- Closes one end of a ball slide's carriage, so that balls, their retainers and an adjusting strip cannot come out.
- Datum: the deck under the carriage, on the rail's centre line.
- The carriage's end face is 44.45 mm wide and starts 0.4 above the deck. On one side its outline slopes inward at 45° from 12.7 up.
- The rail passing through is 25.4 wide and 8 high, and must not be touched.
- Ball rows lie 13.7 each side and 4.25 up; the strip reaches out to 18.
- The carriage has M2.5 threads 15.5 each side, 11 up.
- At one end of travel a fixed 20 mm boss, its axis 4.5 toward the sloping side and 4 up, comes within 1.15 of the end face.
- No load beyond loose parts nudging it; isopropanol wipes.
- 1,000 a year, two per product.

Only 1.15 mm is free at the end of travel, so the plate is 0.5 mm steel sheet and leaves 0.65 to the boss. It carries almost nothing, and a flat laser-cut blank needs no tool at 1,000 a year.

The plate is as wide as the carriage, 44.45 mm, and 13.5 high. Its cut-out is 26.2 wide and reaches 8.4 above the deck, so it clears the rail by 0.4 all round. From 13.1 mm outward it still covers the middle of each ball row, the retainer and the strip.

Two 2.9 mm holes match the M2.5 threads, with 0.2 mm of play a side to centre the cut-out on the rail. The screws' button heads, 4.7 mm across and 1.4 high, stand taller than the 0.65 in front of the boss, but pass beside it with 0.7 to spare. The upper corner on the sloping side is cut off by 1.2 mm at 45° to follow the carriage's outline; the other is cut by 4 mm. Blackening keeps the steel from glinting but hardly protects it from rust: the oil held in it does that, and isopropanol takes the oil off, so a trace of oil goes back on after cleaning.

The part in CadQuery (millimetres):

```python
"""Y end plate, drawn lying flat: x runs across the rail from its centre line, y rises from the deck, and z = 0 is the middle of the sheet."""

import math
import cadquery as cq

IN = 25.4
CLEAR = {2.5: 2.9, 3: 3.4}
END_THREAD = 2.5
RAIL_H = 8
DECK_GAP = 0.4
END_PLATE_T, END_PLATE_PLAY = 0.5, 0.4
RAIL_W = 1 * IN
SADDLE_END_SCREW_Y, SADDLE_END_SCREW_H = 22, 7.5
BODY_L = 1.75 * IN
BODY_H = 13 / 8 * IN
BODY_TOP_L = 15.5
SLOPE = 45
BODY_END_SCREW_X, BODY_END_SCREW_H = 15.5, 11
Y_PLATE_H, Y_PLATE_FRONT_CORNER = 13.5, 4
Z_RAIL_W = 0.75 * IN
CARRIAGE_END_SCREW_Y, CARRIAGE_END_SCREW_H = IN / 2, 12
WIDTH = {"X": RAIL_W, "Y": RAIL_W, "Z": Z_RAIL_W}  # of the rails
END_SCREW_AT = {"X": (SADDLE_END_SCREW_Y, SADDLE_END_SCREW_H), "Y": (BODY_END_SCREW_X, BODY_END_SCREW_H), "Z": (CARRIAGE_END_SCREW_Y, CARRIAGE_END_SCREW_H)}
BODY_TOP = DECK_GAP + BODY_H
COS, SIN = math.cos(math.radians(SLOPE)), math.sin(math.radians(SLOPE))
SLOPE_FOOT = BODY_TOP - (BODY_L - BODY_TOP_L) * SIN / COS
Y_PLATE_REAR_CORNER = DECK_GAP + Y_PLATE_H - SLOPE_FOOT
axis = "Y"
width = BODY_L
height = Y_PLATE_H
corners = (Y_PLATE_FRONT_CORNER, Y_PLATE_REAR_CORNER)

screw_side, screw_height = END_SCREW_AT[axis]
side, top = width / 2, DECK_GAP + height
notch_side, notch_top = WIDTH[axis] / 2 + END_PLATE_PLAY, RAIL_H + END_PLATE_PLAY
outline = [
    (-side, DECK_GAP),
    (-notch_side, DECK_GAP),
    (-notch_side, notch_top),
    (notch_side, notch_top),
    (notch_side, DECK_GAP),
    (side, DECK_GAP),
    (side, top - corners[1]),
    (side - corners[1], top),
    (-side + corners[0], top),
    (-side, top - corners[0]),
]
plate = (
    cq.Workplane("XY")
    .polyline(outline)
    .close()
    .pushPoints([(-screw_side, screw_height), (screw_side, screw_height)])
    .circle(CLEAR[END_THREAD] / 2)
    .extrude(END_PLATE_T / 2, both=True)
)

result = plate
```
